A gripper's piston moves two levers, one on each side of the axis, through this part. Datum: its seat in the piston, with the piston back; forward is positive.
- Piston: an 8 mm recess 3 mm deep, then an M5 thread 9.5 mm deep.
- Guide: an 8.00 mm acetal hole from 8 to 14 mm, then an O-ring seal up to 16.5 mm. The rod slides 5 mm forward through both.
- Lever tips: 4 mm round and 5 mm thick, centred at 21.5 mm and about 3 mm each side of the axis. They need 0.1 mm of play, and reach to within 2.3 mm of the axis as they swing.
- Nothing may stand beyond 26.3 mm.
- Load at 8 bar: 353 N pulling, 393 N pushing, shared by the levers.
- It is screwed in from the front end.
- 400 a year, in greased air with some dust.

Both levers must be pushed and pulled at once, whichever way the rod is turned on its thread. A ring groove does that, and it is turned in the same chucking as the rest.

The groove is 4.1 mm wide at 21.5 mm, which gives the 4 mm tips their play. Its neck is 3.6 mm, clear of the tips' inner ends. When pulling, the neck carries 353 / (π/4 × 3.6²) = 35 MPa. A 2.5 mm collar ahead of the groove takes that pull and ends at 26.05 mm.

Stainless 420 resists moist air and can be hardened. The groove is induction-hardened against the lever tips, and the 7.95 mm length is ground for the seal. The groove starts at 19.45 mm, so it never enters the seal in service.

The M5 thread is 8 mm long with a relief at the shoulder, so the shoulder seats fully. A 1.5 mm slot in the front end takes a screwdriver.

The model, in CadQuery:

```python
"""Rod."""

import cadquery as cq

LEAD_IN = 0.3
PLAY = 0.05  # of running fits
ROOT_R = 0.5  # inside corners of hardened pieces
BLOCK_L = 38
BORE_FLOOR = 4.5
STROKE = 5
SPIGOT_L = 7
PISTON_L = BLOCK_L - SPIGOT_L - BORE_FLOOR - STROKE
ROD_SEAT_DEPTH = 3
PIVOT_AT = 47
LEVER_SEAT = 4.1  # width of the groove for the lever tips
ROD_BORE = 8
ROD_D = ROD_BORE - PLAY
ROD_AT = BORE_FLOOR + PISTON_L - ROD_SEAT_DEPTH
ROD_THREAD_D = 5
ROD_THREAD_L = 8
ROD_RELIEF_D, ROD_RELIEF_W = 3.8, 1.6
ROD_GROOVE_AT = PIVOT_AT - STROKE / 2 - ROD_AT
ROD_NECK_D, ROD_COLLAR = 3.6, 2.5
ROD_L = ROD_GROOVE_AT + LEVER_SEAT / 2 + ROD_COLLAR
ROD_CHAMFER = 0.5
ROD_SLOT_W, ROD_SLOT_DEPTH = 1.5, 1  # for a screwdriver

r, t, c = ROD_D / 2, ROD_THREAD_D / 2, ROD_CHAMFER
low, high = ROD_GROOVE_AT - LEVER_SEAT / 2, ROD_GROOVE_AT + LEVER_SEAT / 2
neck = ROD_NECK_D / 2

rod = (
    cq.Workplane("XZ")
    .moveTo(0, -ROD_THREAD_L)
    .lineTo(t - c, -ROD_THREAD_L)
    .lineTo(t, c - ROD_THREAD_L)
    .lineTo(t, -ROD_RELIEF_W)
    .lineTo(ROD_RELIEF_D / 2, -ROD_RELIEF_W)
    .lineTo(ROD_RELIEF_D / 2, 0)
    .lineTo(r - LEAD_IN, 0)
    .lineTo(r, LEAD_IN)
    .lineTo(r, low)
    .lineTo(neck + ROOT_R, low)
    .tangentArcPoint((neck, low + ROOT_R), relative=False)
    .lineTo(neck, high - ROOT_R)
    .tangentArcPoint((neck + ROOT_R, high), relative=False)
    .lineTo(r, high)
    .lineTo(r, ROD_L - c)
    .lineTo(r - c, ROD_L)
    .lineTo(0, ROD_L)
    .close()
    .revolve(360, (0, 0, 0), (0, 1, 0))
)
slot = cq.Workplane("XY", origin=(0, 0, ROD_L - ROD_SLOT_DEPTH)).box(
    ROD_BORE, ROD_SLOT_W, ROD_SLOT_DEPTH, centered=(True, True, False)
)

result = rod.cut(slot)
```
